The play between gears in a robot's wrist is set by shifting a shaft sideways. This part holds the bearing at the shaft's inner end and does the shifting.

- It sits in a blind iron pocket, 55 in diameter, and can turn there. The pocket's floor lies 6 below the bearing's back.
- Bearing: taper roller, 25 × 47 × 15, outer ring 11.5 wide.
- A ground 8 mm square bar comes through the hollow shaft, on the pocket's axis, and turns this part from the far end, ±25° at most.
- That turn must move the shaft at least 0.15 mm each way.
- Radial load up to about 20 kN at peak, in gear oil.
- The fitter must see which way the shaft is offset before closing the gearbox.
- Needed: 6,000 a year.

Turning a bush whose bore is off centre moves the shaft by the throw times the sine of the angle. With 0.4 mm of throw, 25° gives 0.17 mm, a little more than asked. The wall between 47 and 55 mm then varies from 3.6 to 4.4 mm, which is enough because the iron pocket backs it all round.

It is turned from C45. The outside is ground 0.01 under the pocket, and then the bearing's seat, off centre, since these two surfaces place the gear. The rim is 12 mm high and covers the bearing's outer ring.

The 6 mm floor has a milled slot, 8.06 mm wide, right through it for the square bar. A round recess, 40 mm across and 2 deep, keeps the floor clear of the bearing's turning parts. A small drilled mark on the rim shows the direction of the throw.

The part in FreeCAD (millimetres):

```python
"""Eccentric bush."""

import FreeCAD as App
import Part
from FreeCAD import Vector

LEAD = 1  # lead-in of bores, spigots and shaft ends
CLOSE_SLIP = 0.01
SLOT_PLAY = 0.06  # on the width of a milled slot that takes a dowel or a ground bar
SEAT = 0.02
ECCENTRIC_BUSH, ECCENTRIC, BUSH_FLOOR = (55, 12), 0.4, 6
TIE_BAR = (8, 99.5)
SHAFT_BEARING = (25, 47, 15)  # 32005


def drum(profile, centre=(0, 0)):
    """A solid of revolution whose profile is closed along the axis."""
    points = [(0, profile[0][1]), *profile, (0, profile[-1][1])]
    wire = Part.makePolygon([Vector(r, 0, z) for r, z in points + points[:1]])
    body = Part.Face(wire).revolve(Vector(0, 0, 0), Vector(0, 0, 1), 360)
    return body.translated(Vector(*centre, 0))


def slot(length, width, start, end):
    """A round-ended slot along x, from one level to another; length is between the centres of its ends."""
    x, r = length / 2, width / 2
    a, b = Vector(-x, -r, start), Vector(x, -r, start)
    c, d = Vector(x, r, start), Vector(-x, r, start)
    wire = Part.Wire([
        Part.LineSegment(a, b).toShape(),
        Part.Arc(b, Vector(x + r, 0, start), c).toShape(),
        Part.LineSegment(c, d).toShape(),
        Part.Arc(d, Vector(-x - r, 0, start), a).toShape(),
    ])
    return Part.Face(wire).extrude(Vector(0, 0, end - start))


def stepped(start, *steps, edge=0.5):
    """An outline through steps of (diameter, end), with each outside corner broken."""
    radii = [0, *(d / 2 for d, _ in steps), 0]
    ends, points = [start, *(z for _, z in steps)], []
    for before, r, after, a, b in zip(radii, radii[1:], radii[2:], ends, ends[1:]):
        points += [(r - edge, a), (r, a + edge)] if r - before > edge else [(r, a)]
        points += [(r, b - edge), (r - edge, b)] if r - after > edge else [(r, b)]
    return points


ECCENTRIC_FIT = ECCENTRIC_BUSH[0] - CLOSE_SLIP
blank = drum(stepped(-BUSH_FLOOR, (ECCENTRIC_FIT, ECCENTRIC_BUSH[1])))

bar_slot = slot(TIE_BAR[0], TIE_BAR[0] + SLOT_PLAY, -BUSH_FLOOR - 0.5, -1)

top = ECCENTRIC_BUSH[1]
seat_radius = (SHAFT_BEARING[1] - SEAT) / 2
relief_radius = (SHAFT_BEARING[1] - 7) / 2
bearing_seat = drum([
    (seat_radius + LEAD, top),
    (seat_radius, top - LEAD),
    (seat_radius, 0),
    (relief_radius + LEAD, 0),
    (relief_radius, -LEAD),
    (relief_radius, -2),
], (-ECCENTRIC, 0))

mark_d, mark_depth = 1.5, 1
throw_mark = drum([
    (mark_d / 2, top),
    (mark_d / 2, top - mark_depth),
    (0.1, top - (mark_depth + 0.3 * mark_d)),
], (-(ECCENTRIC_BUSH[0] + SHAFT_BEARING[1]) / 4 - ECCENTRIC, 0))

result = blank.cut(bar_slot).cut(bearing_seat).cut(throw_mark).removeSplitter()
Part.show(result)
```
